Background: a 230 mm plastic propeller sits on a motor's flat seat and is clamped there by this part, which spins with it at up to 11,000 rpm.

Requirements:
- The propeller hub is 18 mm in diameter and 5.5 mm high. The motor shaft ends 1 mm below the hub's outer face.
- Two M3 screws, 12 mm apart across the axis, pass through part and hub into threads in the motor. These threads are 4.5 mm deep.
- The screws must press the hub down evenly. They carry 0.19 N·m of peak torque, and the propeller may pull away from the motor with 8 N.
- Nothing may stand proud that could catch a finger or a lead.
- Outdoor use; propellers are changed in the field.
- Make 320 a year.

At 11,000 rpm the part should be round and symmetrical, so it is turned from 6061 bar, parted off and faced. The two screw holes are then drilled and countersunk in a jig.

The 20.5 mm diameter follows from the screw heads. Their countersinks reach 6 + 3.36 = 9.36 mm from the axis, and the 0.8 mm edge radius begins at 9.45 mm, so the heads stay within the flat face. The disc also covers the whole 18 mm hub.

Thickness is 2.5 mm. The countersink takes 1.76 mm of it and leaves 0.74 mm of straight hole under the head. With the 5.5 mm hub, a 12 mm countersunk screw then has 4 mm in the motor's thread and does not touch bottom. Each screw carries 0.19 / 0.012 = 16 N from the torque. The shaft ends below the hub face, so the disc needs no centre hole.

The part in build123d (millimetres):

```python
"""Propeller disc."""

import math
from build123d import *

CLEAR_M3 = 3.2
PROP_SCREWS = 12
DISC_D, DISC_T, DISC_EDGE, SINK_D = 20.5, 2.5, 0.8, 6.72
SIDES = (1, -1)


def outline(points, plane=Plane.XY):
    """A closed outline through (u, v) or (u, v, corner radius)."""
    corners = []
    for k, p in enumerate(points):
        here, radius = Vector(*p[:2]), p[2] if len(p) > 2 else 0
        a, b = ((Vector(*points[j % len(points)][:2]) - here).normalized() for j in (k - 1, k + 1))
        half = math.radians(a.get_angle(b)) / 2
        run = radius / math.tan(half)
        corners.append((here + a * run, here + (a + b).normalized() * (radius / math.sin(half) - radius),
                        here + b * run) if radius else (here,))
    edges = []
    for corner, following in zip(corners, corners[1:] + corners[:1]):
        if len(corner) == 3:
            edges.append(Edge.make_three_point_arc(*corner))
        edges.append(Edge.make_line(corner[-1], following[0]))
    return plane * Face(Wire(edges))


def turned(points):
    """A half section (radius, z) for a revolve about Z."""
    return outline(points, Plane.XZ)


with BuildPart() as disc:
    revolve(turned([(0, 0), (DISC_D / 2, 0), (DISC_D / 2, DISC_T, DISC_EDGE), (0, DISC_T)]), Axis.Z)
    with Locations(*((d * PROP_SCREWS / 2, 0, DISC_T) for d in SIDES)):
        CounterSinkHole(CLEAR_M3 / 2, SINK_D / 2, counter_sink_angle=90)

result = disc.part
```
